- The striking piece at the end of a combat robot's hammer arm. It hits ahead, and should hook an opponent on the return stroke.
- Arm: 40 mm square tube. The piece lies on its left side, held by one M10 bolt on the tube's middle line, 15 mm from the tube's end and 615 mm from the pivot.
- It must not turn about that bolt.
- The pivot is 100 mm above the floor. The blow should land with the arm within about 10° of level.
- Speed at impact 13 m/s, energy about 50 J, on steel armour or the arena floor.
- A flail's end link may go under the bolt's head.
- Every gram here slows the arm: keep it under 0.25 kg.
- One a year, changed in the pits.

Hard, tough and flat: the tip is laser-cut from 10 mm 42CrMo4 plate, then hardened, tempered and blackened.

The leading prong stands 44 mm ahead of the tube's middle line. It meets the floor with the arm about 5° below level, well before the tube itself. The trailing prong is longer, 101 mm, and curves outward as a hook for the return. The outline's corners have a 1.5 mm radius, so that hardening and blows find no sharp notch there.

One bolt alone would let it swivel. A groove 3 mm deep and 40.2 mm wide, milled before hardening, straddles the tube, and its two edges take the turning load. Left sharp, the groove's two inner corners, just where the prongs begin, might crack in hardening or under a blow. They have a 0.8 mm radius, which still clears the tube's own corners, rounded by 1 mm. Under the bolt's head 7 mm of steel remain.

The outline covers about 29 cm². Less the groove, that makes 0.19 kg.

The part in CadQuery (millimetres):

```python
"""Tip."""

import cadquery as cq

CLEAR = {3: 3.4, 4: 4.5, 5: 5.5, 6: 6.6, 8: 9, 10: 11}
TUBE = 40
TIP_T = 10
TIP_R = 1.5
TIP_GROOVE, TIP_PLAY, TIP_GROOVE_R = 3, 0.2, 0.8
TIP_OUTLINE = [(-20, -16), (0, -28), (6, -50), (7, -76), (12, -103), (25, -90), (18, -70), (16, -32),  # along the arm, and forward, from its bolt
               (23, -14), (23, 24), (8, 26), (-3, 47), (-7, 17), (-20, 6)]

groove = (
    cq.Workplane("XY", origin=(0, 0, TIP_T - TIP_GROOVE))
    .box(2 * TUBE, TUBE + TIP_PLAY, TIP_GROOVE, centered=(True, True, False))  # straddles the tube
    .edges("|X and <Z")
    .fillet(TIP_GROOVE_R)  # inner corners, inside the tube's own radius
)

tip = (
    cq.Workplane("XY")
    .polyline(TIP_OUTLINE)
    .close()
    .extrude(TIP_T)
    .edges("|Z")
    .fillet(TIP_R)
    .faces(">Z")
    .workplane(origin=(0, 0, 0))
    .hole(CLEAR[10])
    .cut(groove)
)

result = tip
```
